- One part at the tail of a drone holds its GPS module and aerials, and takes the knock when it lands tail first.
- Datum: frame centre on the floor's upper face; y aft, z up.
- It is held by two posts, 4.5 mm in diameter and 25 mm high, at (±10, 83.5), and slides on from above before a deck closes them. The deck is 2.5 mm thick and ends at y = 89. The floor ends at y = 88, and the bumper under it at y = 90.
- GPS module: 22 x 22 x 8 mm, with a clear view of the sky.
- Video aerial: SMA bulkhead socket, 1/4-36 thread, its hexagon 8 mm across flats; it must not turn when the aerial is screwed on.
- Two receiver aerials in tubes of 3 to 3.2 mm, spread apart from each other.
- Leads run forward into the bay between the posts.
- Nothing may lie behind y = 150.
- 20,000 a year.

Everything here must survive being landed on, so I make it one TPU moulding that bends and returns. Two sleeves, 8.4 mm outside and 4.7 mm inside, slide down the posts, and the deck shuts them in without a screw.

Behind the deck a tray leans back 28°. Its pocket is 22.4 mm wide and 8.2 mm high, and a 1.6 mm lip at each end snaps over the module and leaves its top open to the sky. A hollow keel under the tray stiffens it and takes the leads forward.

The SMA socket has a 6.5 mm hole. Below it, a room 8.3 mm wide and 5 mm deep keeps the hexagon from turning, so the aerial can be tightened.

The two aerial bores splay 24° each way. They are 2.8 mm wide and slit at the back, so they grip tubes of 3 to 3.2 mm for 16 mm, and a core can draw out of them. A cross tube with a 3.2 mm bore hangs under the keel. The mould parts sideways, with slides for the openings.

CAD program (build123d, mm):

```python
"""Tail holder, built square to its GPS tray.

The origin is the middle of the tray's lower front edge, at (0, 91.3, 27.2) from the brief's datum; TRAY_PLACE leans the part back 28 degrees and sets it there.
"""

import math
from build123d import *

BAY = 25
TAIL_POST = (10, 83.5)
SLEEVE_D = 8.4
SLEEVE_BORE = 4.7
TRAY_AT, TRAY_TILT = (91.3, 27.2), 28
DECK_END = TRAY_AT[0]
TRAY, TRAY_WALL = (27.5, 26.5, 11), 2  # takes a 22 x 22 x 8 GPS module
GPS_ROOM, GPS_LIP = (22.4, 8.2), 1.6  # width and height; a lip at each end snaps over the module
LIP_WINDOW = 6.5  # under each lip, in the right wall
KEEL_TOP, KEEL_BOTTOM, KEEL_DEPTH, KEEL_R = 11.5, 9, 13.5, 1.8
SOCKET_Y, SOCKET_HALF, SOCKET_TOP, SOCKET_T, SOCKET_BOSS, SOCKET_RISE = 36.5, 7.5, 13, 1.7, 9, 0.8
SOCKET_BOTTOM = -11.5
SOCKET_SIDE = [(TRAY[1], SOCKET_BOTTOM, 0), (37.5, SOCKET_BOTTOM, 1), (42.5, 1, 6), (42.5, SOCKET_TOP, 0.5), (30.5, SOCKET_TOP, 0.5), (30.5, 0, 1), (TRAY[1], 0, 0)]
SOCKET_ROOM = (8.3, 9.6)  # holds the SMA's hexagon, 8 across its flats and 9.2 across its corners
SMA_D = 6.5  # SMA bulkhead socket, 1/4-36
AERIAL_Y, AERIAL_WEB = 33, (29.3, 6)  # the web that ties the tubes to the socket begins at this y and ends at this z
AERIAL_TIP, AERIAL_SPLAY, AERIAL_D, AERIAL_L = (15.4, 13), 24, 7, 28
AERIAL_BORE, AERIAL_GRIP, AERIAL_SLIT = 2.8, 16, 2  # grips a 3 to 3.2 mm aerial tube down to a stop; slit at the back so that it can be cored
LOOP_AT, LOOP_D, LOOP_L, LOOP_BORE, LOOP_EDGE = (18.4, -19.2), 8.4, 27, 3.2, 0.8
SLEEVE_WINDOW, SLEEVE_WINDOW_AT = (4, 12.4), (10.8, 16)
WIRE_GAP = 8  # under the web between the sleeves
WIRE_WAY, WIRE_WAY_Z, COAX_WAY = (11.2, 7.5), 19, (17, -2)  # ways for the GPS lead and the aerial's cable
SOCKET_GRIP = 5  # the length that holds the hexagon; below it the socket, like the keel, is cored to the tray's wall


def both(*points):
    """Each point and its mirror image on the right side."""
    return [(side * x, y) for x, y in points for side in (1, -1)]


def across_y(half):
    """The corners of an outline that is symmetric about the y axis, from its +x half."""
    return [*half, *[(-x, y, r) for x, y, r in reversed(half) if x]]


def outline(corners):
    """A face from corners (x, y, radius)."""
    if sum(a[0] * b[1] - b[0] * a[1] for a, b in zip(corners, [*corners[1:], corners[0]])) < 0:
        corners = corners[::-1]
    with BuildSketch() as sketch:
        Polygon(*[corner[:2] for corner in corners], align=None)
        for x, y, radius in corners:
            if radius:
                fillet(sketch.vertices().sort_by_distance((x, y, 0))[0], radius)
    return sketch.sketch


TRAY_PLACE = Pos(0, *TRAY_AT) * Rot(-TRAY_TILT, 0, 0)
UPRIGHT = TRAY_PLACE.inverse()
PLUMB, AFT = Plane(UPRIGHT).z_dir, Plane(UPRIGHT).y_dir  # the frame's z and y, as the tray sees them


def aerial_plane(side):
    """At the tip of a receiver aerial's tube, looking down its bore."""
    splay = math.radians(AERIAL_SPLAY)
    return Plane((side * AERIAL_TIP[0], AERIAL_Y, AERIAL_TIP[1]), x_dir=(side * math.cos(splay), 0, -math.sin(splay)), z_dir=(-side * math.sin(splay), 0, -math.cos(splay)))


def gps_room(right):
    """The GPS pocket, out to x = -right."""
    with BuildPart() as room:
        with Locations((-right, TRAY_WALL, TRAY_WALL)):
            Box(right + GPS_ROOM[0] / 2, TRAY[1] - 2 * TRAY_WALL, GPS_ROOM[1], align=Align.MIN)
        with Locations((-GPS_ROOM[0] / 2, TRAY[1] / 2, TRAY_WALL)):
            Box(right, TRAY[1] - 2 * TRAY_WALL - 2 * LIP_WINDOW, GPS_ROOM[1], align=(Align.MAX, Align.CENTER, Align.MIN), mode=Mode.SUBTRACT)
    return room.part


def tray_openings(reach):
    """Plumb from above: the mouth between the lips, and the well under the module."""
    ceiling, lean = TRAY_WALL + GPS_ROOM[1], math.tan(math.radians(TRAY_TILT))
    front, rear = TRAY_WALL + GPS_LIP, TRAY[1] - TRAY_WALL - GPS_LIP + (TRAY[2] - ceiling) * lean
    well_front, well_rear = front + GPS_ROOM[1] * lean, TRAY[1] - TRAY_WALL - LIP_WINDOW
    with BuildPart() as openings:
        with BuildSketch(Plane.XY.offset(TRAY_WALL)), Locations((0, well_front)):
            Rectangle(2 * KEEL_TOP, well_rear - well_front - 1, align=(Align.CENTER, Align.MIN))
        extrude(amount=KEEL_DEPTH / PLUMB.Z, dir=-PLUMB)
        with BuildSketch(Plane.XZ):
            add(outline(across_y([(KEEL_BOTTOM - TRAY_WALL, -KEEL_DEPTH, 0), (KEEL_TOP - TRAY_WALL, TRAY_WALL, 0)])))
        extrude(amount=-TRAY[1], mode=Mode.INTERSECT)
        with BuildSketch(Plane.YZ):
            Polygon((well_front, TRAY_WALL), (well_rear, TRAY_WALL), (well_rear, ceiling), (rear, ceiling), (rear - reach * lean, ceiling + reach), (front - reach * lean, ceiling + reach), align=None)
        extrude(amount=GPS_ROOM[0] / 2, both=True)
    return openings.part


def socket_room(reach):
    """Plumb from below: room for the SMA's body, and the way for its cable into the well."""
    ceiling, lean = SOCKET_TOP - SOCKET_T, math.tan(math.radians(TRAY_TILT))
    front, rear = SOCKET_Y - SOCKET_ROOM[1] / 2, SOCKET_Y + SOCKET_ROOM[1] / 2
    with BuildPart() as room:
        for top, half in ((ceiling, SOCKET_ROOM[0] / 2), (ceiling - SOCKET_GRIP, SOCKET_HALF - TRAY_WALL)):
            with BuildSketch(Plane.YZ):
                Polygon(COAX_WAY, (COAX_WAY[0] + (reach + COAX_WAY[1]) * lean, -reach), (rear + (reach + ceiling) * lean, -reach), (rear + (ceiling - top) * lean, top), (front, top), (front, COAX_WAY[1]), align=None)
            extrude(amount=half, both=True)
    return room.part


def front_openings(reach):
    """Level from the front: a window in each sleeve, the gap under their web, and the way from the well to the rear bay."""
    x, y = TAIL_POST
    with BuildPart() as openings:
        with BuildSketch(Plane(UPRIGHT * Plane.XZ.offset(1 - y).location)), Locations(*both(SLEEVE_WINDOW_AT)):
            SlotOverall(SLEEVE_WINDOW[1], SLEEVE_WINDOW[0], rotation=90)
        extrude(amount=reach)
        with BuildSketch(Plane(UPRIGHT * Plane.XZ.offset(-y - SLEEVE_D / 2).location)):
            Rectangle(2 * x - SLEEVE_D, WIRE_GAP, align=(Align.CENTER, Align.MIN))
        extrude(amount=reach)
        with BuildSketch(Plane(UPRIGHT * Plane.XZ.offset(-DECK_END - TRAY[1] / 2).location)), Locations((0, WIRE_WAY_Z)):
            RectangleRounded(*WIRE_WAY, 1.5)
        extrude(amount=reach)
    return openings.part


def aerial_clips(reach):
    """Level from the back: the bore of each aerial tube, and its slit."""
    with BuildPart() as clips:
        for side in (1, -1):
            tip = aerial_plane(side)
            with BuildSketch(tip):
                Circle(AERIAL_BORE / 2)
            extrude(amount=AERIAL_GRIP)
            with BuildSketch(Plane(tip.origin, x_dir=tip.z_dir, z_dir=(0, 1, 0))):
                Rectangle(AERIAL_GRIP, AERIAL_SLIT, align=(Align.MIN, Align.CENTER))
            extrude(amount=reach, dir=AFT)
    return clips.part


def between_aerials(top, bottom):
    """The outline in XZ between the axes of the aerial tubes, from z = top down to z = bottom."""
    x = lambda z: AERIAL_TIP[0] - (AERIAL_TIP[1] - z) * math.tan(math.radians(AERIAL_SPLAY))
    return across_y([(x(bottom), bottom, 0), (x(top), top, 0)])


x, y = TAIL_POST
with BuildPart() as holder:
    with BuildSketch(Plane(UPRIGHT)):
        with Locations(*both(TAIL_POST)):
            Circle(SLEEVE_D / 2)
        with Locations((0, y)):
            Rectangle(2 * x, SLEEVE_D / 2, align=(Align.CENTER, Align.MIN))
    extrude(amount=BAY)
    with BuildPart() as keel:
        with BuildSketch(Plane.XZ.offset(KEEL_DEPTH)):
            add(outline(across_y([(KEEL_BOTTOM, -KEEL_DEPTH, 1.5), (KEEL_TOP, 0, 0)])))
        extrude(amount=-TRAY[1] - KEEL_DEPTH)
        with BuildSketch(Plane(UPRIGHT * Plane.YZ.location)):
            Polygon((y + 2, 0), (y + 60, 0), (y + 60, 2 * BAY), (DECK_END, 2 * BAY), (DECK_END, BAY), (y + 2, BAY), align=None)
        extrude(amount=TRAY[0], both=True, mode=Mode.INTERSECT)
        with BuildSketch(Plane.YZ):
            add(outline([(-KEEL_DEPTH, -KEEL_DEPTH, 0), (TRAY[1], -KEEL_DEPTH, KEEL_R), (TRAY[1], 0, 0), (-KEEL_DEPTH, 0, 0)]))
        extrude(amount=TRAY[0], both=True, mode=Mode.INTERSECT)
    Box(*TRAY, align=(Align.CENTER, Align.MIN, Align.MIN))
    with BuildSketch(Plane.YZ):
        add(outline(SOCKET_SIDE))
    extrude(amount=SOCKET_HALF, both=True)
    with Locations((0, SOCKET_Y, SOCKET_TOP)):
        Cone(SOCKET_BOSS / 2 + SOCKET_RISE, SOCKET_BOSS / 2, SOCKET_RISE, align=(Align.CENTER, Align.CENTER, Align.MIN))
        Hole(SMA_D / 2, SOCKET_T + SOCKET_RISE)
    with BuildPart() as tubes:
        with BuildSketch(aerial_plane(1), aerial_plane(-1)):
            Circle(AERIAL_D / 2)
        extrude(amount=AERIAL_L)
        with BuildSketch(Plane.XZ.offset(-AERIAL_Y)):
            add(outline(between_aerials(AERIAL_WEB[1], -AERIAL_WEB[1])))
        extrude(amount=AERIAL_Y - AERIAL_WEB[0])
        split(bisect_by=Plane.XY.offset(SOCKET_BOTTOM))
    with BuildPart() as loop, Locations((0, *LOOP_AT)):
        Cylinder(LOOP_D / 2, LOOP_L, rotation=(0, 90, 0))
        fillet(loop.edges().filter_by(GeomType.CIRCLE), LOOP_EDGE)
        Box(2 * KEEL_BOTTOM, LOOP_D / 2, -KEEL_DEPTH - LOOP_AT[1], align=(Align.CENTER, Align.CENTER, Align.MIN))
        Cylinder(LOOP_BORE / 2, LOOP_L, rotation=(0, 90, 0), mode=Mode.SUBTRACT)
    for room in (gps_room(TRAY[0]), tray_openings(2), socket_room(KEEL_DEPTH), front_openings(30), aerial_clips(AERIAL_D)):
        add(room, mode=Mode.SUBTRACT)
    with BuildSketch(Plane(UPRIGHT)), Locations(*both(TAIL_POST)):
        Circle(SLEEVE_BORE / 2)
    extrude(amount=BAY, mode=Mode.SUBTRACT)

result = holder.part
```
